A roll of lidding film lies loose on two turning supports and unwinds as the film is pulled. Please design that support; two go in each machine, 3,000 a year.

It turns on a fixed 10 mm rod, 262 mm long between the side rails. At each end sits a bought plastic bush: bore 10, outside 12, 9 mm of it inside the part, and a flange 18 in diameter and 1 mm thick outside. The roll is 220 mm wide, up to 180 mm in diameter and 4 kg, and the rods are 81.5 mm apart, so each support carries about 22 N. The rails' foot flanges lie 12.5 mm below the rod's axis. The part gets damp and is wiped with mild detergent.

With 22 N to carry, stock tube is enough: 304, 14 x 1.5 mm, sawn to length and brushed. Even with the full load at mid-length, 22 N x 259 mm / 4 on a section of 167 mm³ is only about 8.5 MPa.

The 11 mm bore runs clear of the 10 mm rod, so the tube touches only its bushes. Each end is opened to 12 mm for a press fit, which leaves 1 mm of wall. These seats are 11 mm deep for 9 mm of bush, so the flange always seats on the tube's end.

At 259 mm long, plus two 1 mm flanges, it has 1 mm of end play between the rails. The 7 mm radius stays well clear of the foot flanges.

The model, in FreeCAD:

```python
"""Roll tube."""

import FreeCAD as App
import Part
from FreeCAD import Vector

T = 2
FRAME_Y = 135
ROD_L = 2 * (FRAME_Y - T)
SPINDLE_L = ROD_L - 2 * T
TUBE_D, TUBE_WALL, TUBE_L = 14, 1.5, SPINDLE_L - 3
TUBE_SEAT = (12, 11)  # H7 bore and depth for a flanged bush 10 x 12 x 10

seat_d, seat_depth = TUBE_SEAT

half = Part.makeCylinder(TUBE_D / 2, TUBE_L / 2)
half = half.cut(Part.makeCylinder(TUBE_D / 2 - TUBE_WALL, TUBE_L / 2))
half = half.cut(
    Part.makeCylinder(seat_d / 2, seat_depth, Vector(0, 0, TUBE_L / 2 - seat_depth))
)

tube = half.fuse(half.mirror(Vector(0, 0, 0), Vector(0, 0, 1)))

result = tube
Part.show(result)
```
